For the second lift of a cork, a corkscrew's prop must be longer. This hinged end piece adds the length. Datum: hinge pin at (0, 0), free end toward -X, bottle toward +Y, in mm.

- It turns on a 2.5 mm pin inside a channel 9.2 mm wide. A washer needs a 0.6 mm gap on each side.
- The channel's back has its inner face at y = -4.4, from x = -1.3 toward +X, with 1.5 mm corner radii. The piece must stop against it when straight, and swing aside about 50°.
- The rim of a wine bottle, 27 to 30 mm outside with an 18.5 mm bore, bears about 23 mm from the pin with 340 N toward the pin. The piece must not skid inward off it.
- Folded, it covers a coil 8.6 mm across, from 15 mm beyond the pin.
- Wine and water, 1,000 bottles; 200,000 a year.

The coil needs 8.6 mm inside, while the hinge allows only 8 mm outside. So the piece is a U channel, 11.2 mm wide and 9.2 mm inside, whose ears step inward by 1.6 mm: one sheet thickness plus the washer's gap.

That step sets the material. Half the load on each ear, 170 N, bends it by up to 170 x 1.6 = 272 N mm. On a neck 4 mm high and 1 mm thick this is about 410 MPa, too much for soft stainless. I use 1 mm 420, pierced, stepped and folded in a progressive die, then hardened to 50 HRC. A slit frees each ear from the back so that it can be stepped.

Behind the pin the ears end in heels, turned in by 40 degrees. They miss the channel's corner radii and land on its flat back, which stops the hinge straight. Each wall has a tooth 7 mm long for the rim. Beyond the teeth, the wall edges and the rounded toe, which ends 33.4 mm from the pin, lie outside the lip and keep the teeth from skidding inward.

CAD program (FreeCAD, mm):

```python
"""Lower lever."""

import FreeCAD as App
import Part
from FreeCAD import Vector
from math import cos, radians, sin, sqrt, tan

WASHER_GAP = 0.6
SHEET, WIDTH, CORNER = 1, 11.2, 0.5
BEND_R = 1.5 * SHEET  # as tight as the steel bends
WEB = 6.7
RELIEF_W = 1.2
HINGE_R = 3
LOW_WEB = 5
SECOND_REST = [(-14, 3.6), (-24.4, 7.9), (-22.7, 0.9)]
WALL_END, TOE_ROOT, TOE, LOWER_START = (-30.4, -1.8), -31.4, -33.4, -4.6
STEP, STEP_ANGLE, NECK = SHEET + WASHER_GAP, 40, 2.7
RELIEF_END = -7  # a slit frees each stepped ear from the back
HEEL_AT, HEEL_L = 4.5, 3  # the ears' turned-in heels bear inside the back of the channel round the hinge and stop the hinge straight
HEEL = [(4.5, -3.3), (6.8, -4.5), (8, -4.5), (8, -1.6), (5, -1.6)]
HINGE_RIVET = (2.5, 1.8, 3.7, 1, 0.6, 0.3)
RUNNING = 0.1
HINGE_HOLE = HINGE_RIVET[0] + RUNNING


def corners(body, *points):
    return [min(body.Edges, key=lambda e: e.CenterOfMass.distanceToPoint(Vector(*p))) for p in points]


def channel(web, start, end):
    """A lever's back with its two bends."""
    outer = BEND_R + SHEET
    foot, half = outer - web, WIDTH / 2 - outer
    mid_out, mid_in = outer * sqrt(0.5), BEND_R * sqrt(0.5)
    outside = [
        Vector(start, foot, WIDTH / 2),
        Vector(start, foot - mid_out, half + mid_out),
        Vector(start, -web, half),
        Vector(start, -web, -half),
        Vector(start, foot - mid_out, -half - mid_out),
        Vector(start, foot, -WIDTH / 2),
    ]
    inside = [
        Vector(start, foot, SHEET - WIDTH / 2),
        Vector(start, foot - mid_in, -half - mid_in),
        Vector(start, SHEET - web, -half),
        Vector(start, SHEET - web, half),
        Vector(start, foot - mid_in, half + mid_in),
        Vector(start, foot, WIDTH / 2 - SHEET),
    ]
    profile = Part.Wire([
        Part.Arc(*outside[:3]).toShape(),
        Part.makeLine(outside[2], outside[3]),
        Part.Arc(*outside[3:]).toShape(),
        Part.makeLine(outside[5], inside[0]),
        Part.Arc(*inside[:3]).toShape(),
        Part.makeLine(inside[2], inside[3]),
        Part.Arc(*inside[3:]).toShape(),
        Part.makeLine(inside[5], outside[0]),
    ])
    return Part.Face(profile).extrude(Vector(end - start, 0, 0))


def lower_wall():
    foot = BEND_R + SHEET - LOW_WEB
    relief = [(RELIEF_END, foot), (RELIEF_END, foot + RELIEF_W), (0, foot + RELIEF_W)]
    neck = (RELIEF_END, NECK)
    rest = Part.Arc(*[Vector(x, y, 0) for x, y in (neck, *SECOND_REST[:2])]).toShape()
    points = [*SECOND_REST[1:], WALL_END, (WALL_END[0], foot), *relief, *HEEL, (0, NECK), neck]
    outline = Part.makePolygon([Vector(x, y, 0) for x, y in points])
    body = Part.Face(Part.Wire([rest, *outline.Edges])).extrude(Vector(0, 0, WIDTH))
    rounded = [(x, y, WIDTH / 2) for x, y in (*SECOND_REST[1:], WALL_END, relief[1])]
    body = body.makeFillet(CORNER, corners(body, *rounded))
    body = body.fuse(Part.makeCylinder(HINGE_R, WIDTH)).removeSplitter()
    upright = [e for e in body.Edges if e.BoundBox.ZLength > WIDTH / 2]
    under_hinge = [e for e in upright if e.CenterOfMass.y < -SHEET and abs(e.CenterOfMass.x) < HINGE_R]
    return body.makeFillet(CORNER, under_hinge + corners(body, (*HEEL[-1], WIDTH / 2)))


def toe():
    """The rounded end of the lower lever's back, which hangs outside the bottle's lip."""
    half = WIDTH / 2 - SHEET - BEND_R
    root = [
        Vector(TOE_ROOT, 0, half),
        Vector(WALL_END[0], 0, half + SHEET),
        Vector(WALL_END[0], 0, -half - SHEET),
        Vector(TOE_ROOT, 0, -half),
    ]
    tip = Part.Arc(root[3], Vector(TOE, 0, 0), root[0]).toShape()
    outline = Part.Wire([*Part.makePolygon(root).Edges, tip])
    return Part.Face(outline).extrude(Vector(0, -2 * LOW_WEB, 0))


mid, a = BEND_R + SHEET / 2, radians(STEP_ANGLE)
wall = WIDTH / 2 - SHEET / 2
ear = wall - STEP
step = -HINGE_R - mid * tan(a / 2)
heel = (HEEL_AT + HEEL_L * cos(a), ear - HEEL_L * sin(a))

# the stepped strip, with its two sides half a sheet from the middle line
bends = [(step - STEP / tan(a), wall), (step, ear), (HEEL_AT, ear)]
t = SHEET / 2
upper = [(x + t * tan(a / 2), z + t) for x, z in bends]
lower = [(x - t * tan(a / 2), z - t) for x, z in bends]
heel_end = [(heel[0] + s * sin(a), heel[1] + s * cos(a)) for s in (t, -t)]
points = [(TOE, wall + t), *upper, *heel_end, *reversed(lower), (TOE, wall - t), (TOE, wall + t)]
outline = Part.makePolygon([Vector(x, -2 * WEB, z) for x, z in points])
strip = Part.Face(outline).extrude(Vector(0, 4 * WEB, 0))
outside = [(x, 0, z) for x, z in (upper[0], lower[1], upper[2])]
inside = [(x, 0, z) for x, z in (lower[0], upper[1], lower[2])]
strip = strip.makeFillet(BEND_R + SHEET, corners(strip, *outside))
strip = strip.makeFillet(BEND_R, corners(strip, *inside))

side = strip.common(lower_wall()).cut(Part.makeCylinder(HINGE_HOLE / 2, WIDTH))
back = channel(LOW_WEB, WALL_END[0], LOWER_START)
back_end = channel(LOW_WEB, TOE, WALL_END[0]).common(toe())
lever = back.fuse(back_end).fuse(side).fuse(side.mirror(Vector(0, 0, 0), Vector(0, 0, 1))).removeSplitter()

result = lever
Part.show(result)
```
